Design the right rear arm of a folding quadcopter. Datum: the fold's pivot, with x toward the motor and y to the arm's left, in mm.

- M3 pivot screw at (0, 0). Plates clamp the arm above and below, out to x = 9; their spacing follows the arm, 8 at most.
- Motor at (134.5, 0): four M3 on a 19 circle, at 45° to the arm. Its foot is 25 across. A turning screw head, 4.7 across, reaches 1.3 below the foot. The bell's radius is 16.7 and should be shielded from bumps at the arm's end.
- M3 lock screw at (-40.9, -6.9), shared with the left arm's root, which crosses this one there in the same layer.
- Open, the root rests on a 3 mm pin at (-36.5, -10.9).
- A 2 mm key must pass at (-25.6, 0.1).
- Three motor wires lie on top, in a sleeve 9.4 wide.
- Thrust 25 N upward; light and stiff. 20,000 a year.

Stiffness at low weight settles this arm. It is 7075-T6, 6 thick, with a shank that tapers from 13.5 to 12. At this volume the outline is fine-blanked from annealed sheet, then hardened to T6; holes, pockets and lap are milled.

Four pockets along the shank and one in the root, each 7.5 wide, leave a 1 mm floor. Ribs of 2.5 part those in the shank. The metal stays solid at the pivot. At the first shank pocket, 22 out, the moment is 25 x 112.5 = 2,810 N mm on 42 mm³: 67 MPa.

The root's tip is milled from above to 2.8, under half the thickness, so the left arm's tip can cross over it. Its edge lies on the stop pin. A 3 mm hole lets the key through.

Under the motor, a 13 mm pocket, 5 deep, clears the turning screw head; an 8 mm hole in its floor lets a key reach that screw. Beyond the motor the arm runs on as a guard, 32 from the axis, so a bump from ahead meets it 15 before the bell.

CAD program (CadQuery, mm):

```python
"""Right rear arm."""

import math
import cadquery as cq

ARM = 6
M3_CLEAR = 3.2
POST = (15.4, 36.2)
REAR_LOCK_Y = -29.5
KEY_HOLE = 3
LOBE_END = 9.2
REAR_PIVOT, REAR_HEADING, REAR_LENGTH = (32.5, -55.3), -48, 134.5
SHANK_HALF = 6.75
MOTOR_PCD = 19  # four M3 on the motor foot's standard circle
PAD_RELIEF = 8
MOTOR_PAD = [(-17, 6, 10), (-9, 12.4, 7), (1.5, 11, 12), (8, 12.5, 4), (16.5, 7.8, 15), (32, 3.4, 4)]
GUARD_WINDOW = [(11.5, -5, 2), (22.7, 0, 2), (11.5, 5, 2)]
TIP_HALF, TIP_R, LAP, LAP_SHOULDER = 4.5, 3.5, 2.8, 5
ARM_POCKET, ARM_FLOOR, ARM_POCKET_R, ARM_RIB, PAD_POCKET_D = 7.5, 1, 2.7, 2.5, 13
PIVOT_LAND, PAD_LAND = 5.5, 13  # solid beside the pivot, and ahead of the motor's axis
REAR_POCKETS = (-32, 22, 4)


def outline(corners, z=0):
    """A closed profile at height z from its corners, each (x, y) or (x, y, radius)."""
    spots = [cq.Vector(c[0], c[1]) for c in corners]
    path = cq.Workplane("XY", origin=(0, 0, z))
    for k, corner in enumerate(corners):
        here, radius = spots[k], corner[2] if len(corner) > 2 else 0
        back, on = (spots[k - 1] - here).normalized(), (spots[(k + 1) % len(spots)] - here).normalized()
        half = back.getAngle(on) / 2
        run = radius / math.tan(half) if radius else 0
        start = here + back * run
        path = path.lineTo(start.x, start.y) if k else path.moveTo(start.x, start.y)
        if radius:
            middle = here + (back + on).normalized() * (radius / math.sin(half) - radius)
            end = here + on * run
            path = path.threePointArc((middle.x, middle.y), (end.x, end.y))
    return path.close()


def along(pivot, heading, u, v=0):
    """The point u along an arm and v to its left."""
    c, s = math.cos(math.radians(heading)), math.sin(math.radians(heading))
    return pivot[0] + u * c - v * s, pivot[1] + u * s + v * c


def at_y(a, b, y):
    return a[0] + (b[0] - a[0]) * (y - a[1]) / (b[1] - a[1]), y


def drill(body, holes):
    for d, places in holes.items():
        body = body.cut(cq.Workplane("XY").pushPoints(places).circle(d / 2).extrude(ARM))
    return body


MOTOR_HOLES = [along((0, 0), 45 + 90 * k, MOTOR_PCD / 2) for k in range(4)]


def on_arm(pivot, heading, corners):
    """Corners in the craft's x and y, as the open right arm has them."""
    return [(*along((0, 0), -heading, x - pivot[0], y - pivot[1]), *radius) for x, y, *radius in corners]


def shank_edge(pivot, heading, side):
    return [along(pivot, heading, u, side * SHANK_HALF) for u in (0, LOBE_END)]


def arm_plan(side, pivot, heading, length, lock_y, shoulder, pockets):
    """The outline, holes, lap and pockets of a right (1) or left (-1) arm. The pivot is the origin, and the motor lies along x."""
    hand = lambda corners: [(u, side * v, *radius) for u, v, *radius in corners]
    root = shoulder + [(-TIP_HALF, lock_y + TIP_HALF, TIP_R), (-TIP_HALF, lock_y - TIP_HALF, TIP_R), (*at_y(*shank_edge(pivot, heading, -1), lock_y - TIP_HALF), 3)]
    pad = [(length + u, -v, r) for u, v, r in MOTOR_PAD]
    post, half = (POST[0], math.copysign(POST[1], pivot[1])), SHANK_HALF + 3
    root_end, first, count = pockets
    pitch = (length - PAD_LAND + ARM_RIB - first) / count
    spans = [(root_end, -PIVOT_LAND)] + [(first + k * pitch, first + (k + 1) * pitch - ARM_RIB) for k in range(count)]
    return {"side": side, "motor": (length, 0),
            "outline": hand(on_arm(pivot, heading, root) + [(LOBE_END, -SHANK_HALF)] + pad + [(u, -v, r) for u, v, r in pad[::-1]] + [(LOBE_END, SHANK_HALF)]),
            "window": [(length + u, v, r) for u, v, r in GUARD_WINDOW],
            "holes": {M3_CLEAR: [(0, 0), *hand(on_arm(pivot, heading, [(0, lock_y)]))] + [(length + x, y) for x, y in MOTOR_HOLES],
                      KEY_HOLE: hand(on_arm(pivot, heading, [post]))},  # a hexagon key reaches the standoff's screw through it
            "lap": hand(on_arm(pivot, heading, [(x, lock_y + y) for x, y in ((LAP_SHOULDER, -half), (LAP_SHOULDER, half), (-half, half), (-half, -half))])),
            "pockets": [[(u, v * ARM_POCKET / 2, ARM_POCKET_R) for u, v in ((a, -1), (b, -1), (b, 1), (a, 1))] for a, b in spans]}


def rear_plan(side):
    shoulder = [(*at_y(*shank_edge(REAR_PIVOT, REAR_HEADING, 1), REAR_LOCK_Y + TIP_HALF), 8)]
    return arm_plan(side, REAR_PIVOT, REAR_HEADING, REAR_LENGTH, REAR_LOCK_Y, shoulder, REAR_POCKETS)


plan = rear_plan(1)

part = outline(plan["outline"]).extrude(ARM)
part = part.cut(outline(plan["window"]).extrude(ARM))
part = part.cut(outline(plan["lap"], LAP if plan["side"] > 0 else 0).extrude(ARM - LAP))
for pocket in plan["pockets"]:
    part = part.cut(outline(pocket, ARM_FLOOR).extrude(ARM))
part = part.cut(cq.Workplane("XY", origin=(*plan["motor"], ARM_FLOOR)).circle(PAD_POCKET_D / 2).extrude(ARM))
part = drill(part, {**plan["holes"], PAD_RELIEF: [plan["motor"]]})

result = part
```
